- Needed: 300,000 a year, for indoor use.
- Front shell of a small gear motor; guides its output shaft and meets the bracket.
- Datum: output axis; x toward the nose, height forward from the seam, which holds the motor's axis.
- Shaft: 5.5 mm, 75 rpm, up to 36 N sideways. Its 18.8 mm wheel tops out at 8.05; a 12 mm recess in it, with its floor at 7.35, needs a stop 0.2 further out.
- Fixed 2 mm pin at x -11.25 ends at 10.1, up to 31 N sideways; gears on it end at 8.2, play 0.2.
- Motor: 20.1 round, 15.1 over flats, face at x -25.75, boss 6.1.
- Rear shell: outline 37 x 22.5; pins 2.6 long, 1.96 at (8.5, ±8.6), 1.7 at (-23.8, ±9.2); screws 2 x 14, heads 3.5 x 1.3, at (-23, ±6), 6.4 into it.
- Bracket at 9.4: M3 (-20.5, ±8.75); holes 4.2 x 2.2 deep at x -11.25, 8 round shaft. A 2.6 hole for a tie at x 13.4.
- Strap 1 mm thick, eye 5.4 wide, pulls away from the nose at x -31.4, height 8.7.

The front wall is only 1.0 mm thick, too short a bearing for a shaft pushed sideways with up to 36 N. A ring inside and a ring outside lengthen the 5.65 mm bore to 2.45 mm. The inner ring ends at height 7.55, so it is also the shaft's outward stop. The outer one, 7.2 mm across, fits the bracket's 8 mm hole.

The bracket's locating hole lies on the fixed pin's axis, so the peg that fills it is hollow and holds the pin's end in a 2.05 mm socket. About 1 mm of plastic stays over the socket.

The piece is moulded in ABS. Bearing and socket are pins of the same core, so their distance holds. Parting on the motor's axis leaves the cradle open, and a window under the strap's hook forms its lip, so the mould needs no slide. Screw heads sit in 3.8 mm counterbores from height 7.6 and stay below the bracket face.

CAD program (build123d, mm):

```python
"""Front half."""

import math
from collections import namedtuple
from build123d import *

Teeth = namedtuple("Teeth", "count module pressure_angle shift tip_d foot_d")  # at foot_d the flanks run into a full round root
PINION = Teeth(9, 0.5, 20, 0.4, 5.8, 3.95)  # both middle meshes; long tips keep a contact ratio of 1.2 with all play taken up
WHEEL = Teeth(36, 0.5, 20, -0.4, 18.8, 17.05)
CENTRES = PINION.module * (PINION.count + WHEEL.count) / 2
PIN_D = 2
PIN_L = 18
PIN_LEVEL = -7.9  # the fixed pin's foot, in the rear shell
PIN_TOP = PIN_LEVEL + PIN_L
SOCKET_BORE = PIN_D + 0.05
LEAD_IN, CORNER_R = 0.3, 0.4  # at the mouths of fits; in the inside corners of mouldings
END_PLAY = 0.2  # of the output shaft, of the first gear, and of crown and second gear together
OUTPUT_LEVEL, OUTPUT_FACE = 4.75, 3.3
CORING = 0.7
JOURNAL_D, SHAFT_PLAY = 5.5, 0.15  # the shaft where it runs in this half, and its play in the straight bore
CASE_L, CASE_W, CASE_T = 37, 22.5, 18.8
WALL = 1.2
FRONT_WALL = 1
DRAFT, FINE_DRAFT, SHUT_OFF = 1, 0.6, 3  # on walls; on bosses, holes and seats; where steel shuts on steel
NOSE_X = CASE_W / 2
SEAT_X = NOSE_X - CASE_L  # the motor's front face bears here
HALF_T = CASE_T / 2
FRONT_FLOOR = HALF_T - FRONT_WALL
NOSE_R, HEEL_R, EDGE_R = 4.5, 0.8, 0.6
NECK_L, NECK_D, NECK_T, NECK_EDGE_R, NECK_END_R = 11.7, 22.4, 17.4, 2, 0.4
NECK_X = SEAT_X - NECK_L
MOTOR_PLAY = 0.2
PAD_Y, PAD_W, PAD_GRIP = 5, 0.8, 0.03  # two ribs in each half grip the can's flats and hold the depth of the crown's mesh
TAB_L, TAB_W, TAB_T, TAB_R = 4.6, 5, 2.8, 0.6
TAB_HOLE_X, TAB_HOLE_D = 13.4, 2.6
MOUNT_X, MOUNT_PITCH, MOUNT_D, MOUNT_BOSS_D = -20.5, 17.5, 3, 5  # the TT bracket's two M3 holes
SCREW_X, SCREW_PITCH, SCREW_BOSS_D = -23, 12, 5.4
SCREW_CLEAR_D = 2.2
COUNTERBORE_D = 3.8
HEAD_SEAT = 7.6
HEEL_PIN_X, HEEL_PIN_Y = -23.8, 9.2
NOSE_PIN_X, NOSE_PIN_Y = 8.5, 8.6
DOWEL_HOLE_D = 1.9
DOWEL_L, DOWEL_BOSS_D = 2.6, 3.8  # pins moulded on the rear half
POST_Y, POST_D, DIMPLE_D, DIMPLE_DEPTH = 9.5, 2.4, 1.3, 2.5
PEG_D, PEG_H, PEG_DISH_D, PEG_DISH = 4, 2, 2.2, 0.1
RING_D, RING_H = 7.2, 0.6
THRUST_LEVEL = OUTPUT_LEVEL + OUTPUT_FACE - CORING + END_PLAY  # the ring goes on inside, and takes the shaft's outward thrust
HOOK_X, HOOK_W, HOOK_POST, HOOK_LIP, HOOK_H, HOOK_GAP = -31.4, 4.7, 1.4, 1.0, 2.4, 1.2
WINDOW_L, WINDOW_W = 2.1, 5.6
CAN_D = 20.1
CAN_FLATS = 15.1
CAN_R = 1.2
BOSS_D = 6.1
ON_BASE = (Align.CENTER, Align.CENTER, Align.MIN)
ON_TOP = (Align.CENTER, Align.CENTER, Align.MAX)


def tan(degrees):
    return math.tan(math.radians(degrees))


def pair(x, y, z=0):
    """Two places, one on each side of the middle plane."""
    return (x, y, z), (x, -y, z)


def flatted(d, flats):
    """A circle with two flats that face y."""
    with BuildSketch() as outline:
        Circle(d / 2)
        Rectangle(2 * d, flats, mode=Mode.INTERSECT)
    return outline.sketch


def boss(d, height):
    """A round boss with its free end on z = 0, d across there and drafted toward its root."""
    with BuildPart(mode=Mode.PRIVATE) as cone:
        Cone(d / 2, d / 2 + height * tan(FINE_DRAFT), height, align=ON_BASE)
    return cone.part


def bore(d, low, high, lead_low=0, lead_high=0, opens=0):
    """The room of a round hole along z, with a lead-in at either mouth. opens: 1 if it is drafted and widens upward from d, -1 if downward."""
    grow = (high - low) * tan(FINE_DRAFT)
    r_low, r_high = d / 2 + grow * (opens < 0), d / 2 + grow * (opens > 0)
    wall = [(r_low + lead_low, low), (r_low, low + lead_low), (r_high, high - lead_high), (r_high + lead_high, high)]
    with BuildPart(mode=Mode.PRIVATE) as room:
        with BuildSketch(Plane.XZ):
            Polygon((0, low), *dict.fromkeys(wall), (0, high), align=None)
        revolve(axis=Axis.Z)
    return room.part


def case_outline(inset):
    with BuildSketch() as outline:
        with Locations((NOSE_X - CASE_L / 2, 0)):
            Rectangle(CASE_L - 2 * inset, CASE_W - 2 * inset)
        fillet(outline.vertices().group_by(Axis.X)[-1], NOSE_R - inset)
        if inset < HEEL_R:
            fillet(outline.vertices().group_by(Axis.X)[0], HEEL_R - inset)
    return outline.sketch


def neck_end():
    """The leaning plane in which the neck ends, and on which the mould shuts."""
    return Plane((NECK_X, 0, 0), z_dir=(1, 0, -tan(SHUT_OFF)))


def cradle():
    """The room of the motor's can and of its front boss."""
    with BuildPart(mode=Mode.PRIVATE) as room:
        extrude(Plane.YZ.offset(NECK_X - WALL) * flatted(CAN_D + MOTOR_PLAY, CAN_FLATS + MOTOR_PLAY), NECK_L + 2 * WALL)
        split(bisect_by=Plane((SEAT_X, 0, CAN_FLATS / 2 - CAN_R), z_dir=(-1, 0, -tan(FINE_DRAFT))))
        with Locations(*pair(NECK_X, PAD_Y, CAN_FLATS / 2 - PAD_GRIP)):
            Box(2 * (NECK_L + WALL), PAD_W, WALL, align=ON_BASE, mode=Mode.SUBTRACT)
        with BuildSketch(Plane.YZ.offset(SEAT_X)):
            Circle((BOSS_D + MOTOR_PLAY / 2) / 2)
        extrude(amount=1.5 * WALL)
        split(bisect_by=neck_end())
    return room.part


def hook_window():
    """The room of the core's finger, which passes through the neck and forms the underside of the hook's lip."""
    top = NECK_T / 2 + HOOK_GAP
    with BuildPart(mode=Mode.PRIVATE) as room:
        with BuildSketch(Plane.XY.offset(CAN_FLATS / 2)):
            with Locations((HOOK_X + WINDOW_L / 2, 0)):
                Rectangle(WINDOW_L, WINDOW_W)
        extrude(amount=top - CAN_FLATS / 2, taper=SHUT_OFF)
    return room.part


def gear_room(floor):
    """The inside of a half, between the bosses that both halves have."""
    with BuildPart(mode=Mode.PRIVATE) as room:
        extrude(case_outline(WALL), floor, taper=DRAFT)
        for x, y, d in ((MOUNT_X, MOUNT_PITCH / 2, MOUNT_BOSS_D), (SCREW_X, SCREW_PITCH / 2, SCREW_BOSS_D), (HEEL_PIN_X, HEEL_PIN_Y, DOWEL_BOSS_D),
                        (NOSE_PIN_X, NOSE_PIN_Y, DOWEL_BOSS_D), (-CENTRES / 2, POST_Y, POST_D)):
            with Locations(*pair(x, y)):
                add(boss(d, floor), mode=Mode.SUBTRACT)
        fillet(room.edges().filter_by_position(Axis.Z, WALL, floor - WALL).filter_by(lambda edge: edge.length > floor - WALL), CORNER_R)
        fillet(room.faces().sort_by(Axis.Z)[-1].edges(), LEAD_IN)
    return room.part


def case_half(floor):
    """What the halves share: box, neck, hook, nose tab, bosses and mounting holes."""
    neck_top = NECK_T / 2
    with BuildPart() as neck:
        with BuildSketch(Plane.YZ.offset(NECK_X - WALL)) as section:
            add(flatted(NECK_D, NECK_T))
            fillet(section.vertices().group_by(Axis.Y)[-1], NECK_EDGE_R)
            split(bisect_by=Plane.ZX)
        extrude(amount=NECK_L + 2 * WALL)
        split(bisect_by=neck_end())
        fillet(neck.faces().sort_by(Axis.X)[0].edges().filter_by(lambda edge: edge.center().Z > NECK_END_R), NECK_END_R)
    with BuildPart() as hook:
        with BuildSketch(Plane.XY.offset(neck_top)):
            with Locations((HOOK_X + (HOOK_LIP - HOOK_POST) / 2, 0)):
                Rectangle(HOOK_POST + HOOK_LIP, HOOK_W)
        extrude(amount=HOOK_H, taper=DRAFT)
        fillet(hook.edges().group_by(Axis.Z)[-1].sort_by(Axis.X)[0], HOOK_GAP)  # the strap rides over this
        fillet(hook.edges().group_by(Axis.Z)[-1].sort_by(Axis.X)[-1], LEAD_IN)
    with BuildPart(mode=Mode.PRIVATE) as half:
        extrude(case_outline(0), HALF_T, taper=DRAFT)
        fillet(half.faces().sort_by(Axis.Z)[-1].edges(), EDGE_R)
        add([neck.part, hook.part])
        with BuildSketch() as tab:
            with Locations((NOSE_X + (TAB_L - WALL) / 2, 0)):
                Rectangle(TAB_L + WALL, TAB_W)
            fillet(tab.vertices().group_by(Axis.X)[-1], TAB_R)
        extrude(amount=TAB_T / 2, taper=DRAFT)
        add([gear_room(floor), cradle(), hook_window()], mode=Mode.SUBTRACT)
        with Locations(*pair(-CENTRES / 2, POST_Y, HALF_T)):
            Hole(DIMPLE_D / 2, DIMPLE_DEPTH)
        with Locations((TAB_HOLE_X, 0)):
            Hole(TAB_HOLE_D / 2)
        with Locations(*pair(MOUNT_X, MOUNT_PITCH / 2)):
            add(bore(MOUNT_D, 0, HALF_T, opens=-1), mode=Mode.SUBTRACT)
    return half.part


def shaft_bearing():
    return bore(JOURNAL_D + SHAFT_PLAY, THRUST_LEVEL, HALF_T + RING_H, LEAD_IN)


def peg_socket():
    """The room of the gear pin's front end, inside the peg"""
    return Pos(-CENTRES, 0) * bore(SOCKET_BORE, FRONT_FLOOR, PIN_TOP + END_PLAY, LEAD_IN)


def dowel_seats():
    """The rooms of the rear half's four pins."""
    return [Pos(p) * bore(DOWEL_HOLE_D, 0, DOWEL_L, LEAD_IN) for p in pair(NOSE_PIN_X, NOSE_PIN_Y) + pair(HEEL_PIN_X, HEEL_PIN_Y)]


with BuildPart() as half:
    add(case_half(FRONT_FLOOR))
    with Locations((0, 0, HALF_T)):
        Cone(RING_D / 2, RING_D / 2 - LEAD_IN / 2, RING_H, align=ON_BASE)
    with Locations((0, 0, THRUST_LEVEL)):
        Cone(RING_D / 2 + LEAD_IN, RING_D / 2 + 2 * LEAD_IN, FRONT_FLOOR - THRUST_LEVEL, align=ON_BASE)
    with Locations((-CENTRES, 0, HALF_T)):
        Cone(PEG_D / 2, PEG_D / 2 - PEG_H * tan(DRAFT), PEG_H, align=ON_BASE)
    fillet(half.edges().group_by(Axis.Z)[-1], LEAD_IN)
    with Locations((-CENTRES, 0, HALF_T + PEG_H)):
        Cone(PEG_DISH_D / 2 - PEG_DISH, PEG_DISH_D / 2, PEG_DISH, align=ON_TOP, mode=Mode.SUBTRACT)
    add([shaft_bearing(), peg_socket()], mode=Mode.SUBTRACT)
    with Locations(*pair(SCREW_X, SCREW_PITCH / 2)):
        add([bore(SCREW_CLEAR_D, 0, HEAD_SEAT, opens=-1), bore(COUNTERBORE_D, HEAD_SEAT, HALF_T, opens=1)], mode=Mode.SUBTRACT)
    add(dowel_seats(), mode=Mode.SUBTRACT)
    with Locations(*pair(NOSE_PIN_X, NOSE_PIN_Y), *pair(HEEL_PIN_X, HEEL_PIN_Y)):
        add(bore(DOWEL_HOLE_D, DOWEL_L, HALF_T, opens=1), mode=Mode.SUBTRACT)

result = half.part
```
